The reducer that tilts a robot's wrist has its input side toward a dry belt. Its grease must be kept in. z = 0 is the rear face of the reducer's flange.

- Flange: 200 across, held by twelve M8 cap screws of class 12.9 on a 180 circle. They hold the reducer against the wrist's torque, 2,200 N m at peak. The cover may use the same screws.
- The case stands 4 mm proud of the flange, 159.9 outside and 138 inside; the carrier turning in it is level with its end.
- A 30 mm input shaft comes out through the middle, at up to 2,360 rpm. A 30 x 42 x 7 lip seal suits it.
- A toothed pulley turns at z = 17.
- The grease is changed through a filling and a draining plug.
- Yearly need: 300.

There are 17 mm up to the pulley, and the cover uses 15. Its flange is 6 mm thick and is clamped by the reducer's own screws, so it needs none of its own. A recess 4.05 mm deep fits over the proud case and centres the seal on the shaft. Inside 138 mm it is cut 1.45 mm deeper, clear of the carrier.

The middle is a boss 163 mm across. That leaves half a millimetre beside the washers under the M8 heads, and gives depth for the seal and for two M6 plugs, one above the shaft and one below. An O-ring of 144 x 2 mm seals on the case's end.

It is turned from a sawn slice of 6061. Nearly every face is round, and the grease hardly loads it.

The screws do load it, and the flange is too soft for their bare heads. Fully tightened, an M8 of class 12.9 pulls with about 29 kN. On the 69 mm² under its head that would be 420 MPa, and 6061-T6 yields at about 275. The heads would sink in, and the reducer's screws would lose their grip. So a hardened washer 16 mm across goes under each head. That brings the pressure down to 210 MPa. A boss of 166 mm would clear the heads, but the washers would overlap it by 1 mm.

The washers are 1.6 mm thick. The heads then end at z = 15.6, still short of the pulley, and M8 x 40 screws keep 16 mm of thread behind the reducer's 16 mm flange, twice their diameter.

The part in FreeCAD (millimetres):

```python
"""Input cover. Closes the grease room of reducer 5 toward the belt, and has its fill and drain plugs."""

import math
import FreeCAD as App
import Part
from FreeCAD import Vector

CLEARANCE = 9  # of the M8 case bolts


def evenly(count, first=None):
    """Angles of evenly spaced holes; without first they straddle the centre lines."""
    return tuple((180 / count if first is None else first) + 360 * k / count for k in range(count))


def spots(r, angles, level):
    return [Vector(r * math.cos(math.radians(a)), r * math.sin(math.radians(a)), level) for a in angles]


# reducer 5: cycloidal reducer 900 N m, 101:1
RADII = (15, 68, 80, 100)  # bore, carrier, case, flange
DEPTHS = (18, 55, 71, 75)  # of the case's rim, the flange's two faces and the rear face
CASE_BOLTS = (90, evenly(12))
INPUT_COVER, INPUT_SEAL, INPUT_RING = (6, 15), (30, 42, 7), (144, 2)  # behind reducer 5: flange and height
INPUT_PORTS = (6, 55, evenly(2, 90))


def chamfered(profile):
    """A profile in which each corner (r, z, c) is broken by c."""
    out = []
    for k, corner in enumerate(profile):
        if len(corner) == 2:
            out.append(corner)
            continue
        for other in (profile[k - 1], profile[(k + 1) % len(profile)]):
            share = corner[2] / math.dist(corner[:2], other[:2])
            out.append((corner[0] + (other[0] - corner[0]) * share, corner[1] + (other[1] - corner[1]) * share))
    return out


def turned(profile):
    """A profile of (radius, level) revolved about the z axis."""
    points = [Vector(r, 0, level) for r, level in chamfered(profile)]
    section = Part.Face(Part.makePolygon(points + points[:1]))
    return section.revolve(Vector(0, 0, 0), Vector(0, 0, 1), 360)


def ring(inner, outer, start, end):
    return turned([(inner, start), (outer, start), (outer, end), (inner, end)])


def drill(places, d, depth, above=2):
    """Tools for holes that go down from their places."""
    return [Part.makeCylinder(d / 2, depth + above, place - Vector(0, 0, depth)) for place in places]


INPUT_COVER_RECESS = DEPTHS[3] - DEPTHS[2] + 0.05
INPUT_COVER_PROFILE = [  # its boss clears the hardened washers, 16 across, under the screws' heads
    (RADII[2], 0, 0.5), (RADII[3], 0, 0.5), (RADII[3], INPUT_COVER[0], 0.5), (81.5, INPUT_COVER[0]), (81.5, INPUT_COVER[1], 2), (INPUT_SEAL[1] / 2, INPUT_COVER[1], 0.5),
    (INPUT_SEAL[1] / 2, INPUT_COVER[1] - INPUT_SEAL[2]), (17, INPUT_COVER[1] - INPUT_SEAL[2]), (17, 5.5), (RADII[1] + 1, 5.5), (RADII[1] + 1, INPUT_COVER_RECESS),
    (RADII[2], INPUT_COVER_RECESS)]
# Threads stand at their major diameter.
INPUT_COVER_HOLES = [
    *drill(spots(*CASE_BOLTS, INPUT_COVER[0]), CLEARANCE, INPUT_COVER[0]),
    *drill(spots(*INPUT_PORTS[1:], INPUT_COVER[1]), INPUT_PORTS[0], 10)]


def face_groove(inside, cord):
    """Radii and depth of the groove for an O-ring in a flat face."""
    return inside / 2 - 0.2 * cord, inside / 2 + 1.2 * cord, 0.8 * cord


inner, outer, depth = face_groove(*INPUT_RING)
cover = turned(INPUT_COVER_PROFILE)
cover = cover.cut(ring(inner, outer, 0, INPUT_COVER_RECESS + depth))
cover = cover.cut(INPUT_COVER_HOLES)

result = cover
Part.show(result)
```
